This panel closes the connector box at the back of a welding robot's base and carries every plug that comes from the cabinet. Measured from the box's centreline and from the floor of the base, it screws to eight M6 threads at ±35 and ±102 mm, 8 and 138 mm up, on a face 146 mm high that narrows from 228 to 220 mm; it carries two lever-locked sockets centred at −62 and −5, 73 up (each needs an opening of 36 × 86 mm and four M4 on 32 × 103 mm), an M28 round socket at 58, 98 up, two M12 air unions at 45 and 75, 52 up, and an earth strap's M4 screw at 60, 28 up. People pull heavy cables in and out of it among dust and spatter, and 1,500 are made a year.

Nearly everything here is a hole in a flat sheet, so the plate is laser cut from mild steel, tapped, tumbled and painted. At 1,500 a year a press tool isn't needed, and a change of socket only changes the cutting file.

It is 4 mm thick. That gives the nine M4 threads more than five turns each, so the two large sockets need no nuts inside a crowded box. It also keeps the narrow strips beside the windows stiff when a plug is levered out.

The outline is 220 × 145 mm with 4 mm corners, so it stays inside the cast face even at its narrow top. The round socket and the air unions pass through holes 0.4 mm over their thread, and their own nuts clamp them. The M6 holes are 6.6 mm. The earth thread lets a strap bond the painted plate to the base through a serrated washer.

The model, in CadQuery:

```python
"""Connector plate."""

import cadquery as cq


def bolt_square(width, height, centre=(0, 0)):
    return [(centre[0] + i * width / 2, centre[1] + j * height / 2) for i, j in ((-1, -1), (1, -1), (1, 1), (-1, 1))]


CLEAR = {3: 3.4, 4: 4.5, 5: 5.5, 6: 6.6, 8: 9, 10: 11, 12: 13.5, 16: 18}
BOX_W = 220
BOX_H = 146
BOX_SPOTS = [(y, z) for y in (-102, -35, 35, 102) for z in (8, BOX_H - 8)]
PLATE_T = 4
PANEL_SOCKETS, PANEL_CUTOUT, PANEL_SPOTS = [(-62, 73), (-5, 73)], (36, 86), (32, 103)  # size 16 B bulkhead housings
USER_INLET, AIR_INLETS, EARTH_STUD = (58, 98), [(45, 52), (75, 52)], (60, 28)
USER_HOLE = 28
AIR_HOLE = 12
PANEL_SCREW_SPOTS = [spot for socket in PANEL_SOCKETS for spot in bolt_square(*PANEL_SPOTS, socket)]

windows = (
    cq.Workplane("XY")
    .pushPoints(PANEL_SOCKETS)
    .rect(*PANEL_CUTOUT)
    .extrude(PLATE_T)
    .edges("|Z")
    .fillet(2)
)

result = (
    cq.Workplane("XY")
    .center(0, BOX_H / 2)
    .rect(BOX_W, BOX_H - 1)
    .extrude(PLATE_T)
    .edges("|Z")
    .fillet(4)
    .cut(windows)
    .faces(">Z")
    .workplane(origin=(0, 0, PLATE_T))
    .pushPoints(BOX_SPOTS)
    .hole(CLEAR[6])
    .pushPoints([USER_INLET])
    .hole(USER_HOLE + 0.4)
    .pushPoints(AIR_INLETS)
    .hole(AIR_HOLE + 0.4)
    .pushPoints(PANEL_SCREW_SPOTS + [EARTH_STUD])
    .hole(4)
)
```
